- Outer shell of a small motor's rotor: holds the magnets and carries their flux from pole to pole.
- Datum: motor axis; z 0 at the top of the stationary foot, which is 34.5 mm across.
- Rotor hub, above: a 31.46 mm spigot from z 9 to 10.4, then a lip 34.5 mm across at z 10.4.
- Magnets: 14 arcs of 20°, 28.6 mm inside and 31.96 mm outside, 6 mm high, z 1.5 to 7.5; bonded in.
- A spacer ring 31.3 mm across fills z 7.5 to 9.
- Flux density at the magnets' inner face: about 1.0 T.
- Turns at 900 rpm with 0.04 N m, indoors, where fingers can touch it.
- 100 are needed each year.

The flux needs iron, so this ring is mild steel while the rest of the rotor can stay light. It is turned from tube, with both bores and the outside in one chucking so that the magnets run true. Black paint keeps rust off the outside. Both bores are masked and stay bare for the glue: a coat of about 0.03 mm would more than fill the gap left for it, and the magnets would not go in.

The outside matches the hub's lip at 34.5 mm. The lower bore of 32 mm leaves 0.02 mm a side for the magnets' glue. The wall there is 1.25 mm.

Each pole sends about 1.0 T x 5 x 6 mm = 30 µWb, half of it each way round. Over the ring's whole section of 13 mm² that is 1.1 T. Over the part beside the magnet alone, 7.5 mm², it would be 2.0 T, close to saturation. The length above the magnets therefore does magnetic work too.

At z 7.5 the bore steps in to 31.5 mm, which centres the ring on the hub. The lower edge stays 0.5 mm above the foot.

The part in build123d (millimetres):

```python
"""Flux ring. Heights count from the underside of the foot's rim, 3 mm below the brief's z 0."""

from build123d import *

LEAD_IN = 0.3
MOTOR_D = 34.5
FOOT_T, SEAM = 3, 0.5
EDGE = 0.2  # edge break on turned pieces
SHOULDER_TOP = 5.4
LAMINATIONS, LAMINATION_T = 12, 0.35
STACK_Z, STACK_H = SHOULDER_TOP, LAMINATIONS * LAMINATION_T
RING_Z, RING_TOP = FOOT_T + SEAM, 13.4
RING_BORE = 32
RING_STEP_BORE = 31.5
MAGNET_H = 6
MAGNET_Z = STACK_Z + (STACK_H - MAGNET_H) / 2


def turned(*corners):
    """Half section of a turned piece, from corners (diameter, height) or (diameter, height, chamfer)."""
    with BuildSketch() as section:
        Polygon(*[(c[0] / 2, c[1]) for c in corners], align=None)
        for d, z, size in (c for c in corners if len(c) == 3):
            chamfer(section.vertices().sort_by_distance((d / 2, z, 0))[0], size)
    return Plane.XZ * section.sketch


RING_SECTION = (
    (RING_BORE, RING_Z, LEAD_IN), (MOTOR_D, RING_Z, EDGE), (MOTOR_D, RING_TOP), (RING_STEP_BORE, RING_TOP, LEAD_IN),
    (RING_STEP_BORE, MAGNET_Z + MAGNET_H), (RING_BORE, MAGNET_Z + MAGNET_H))

with BuildPart() as ring:
    revolve(turned(*RING_SECTION), Axis.Z)

result = ring.part
```
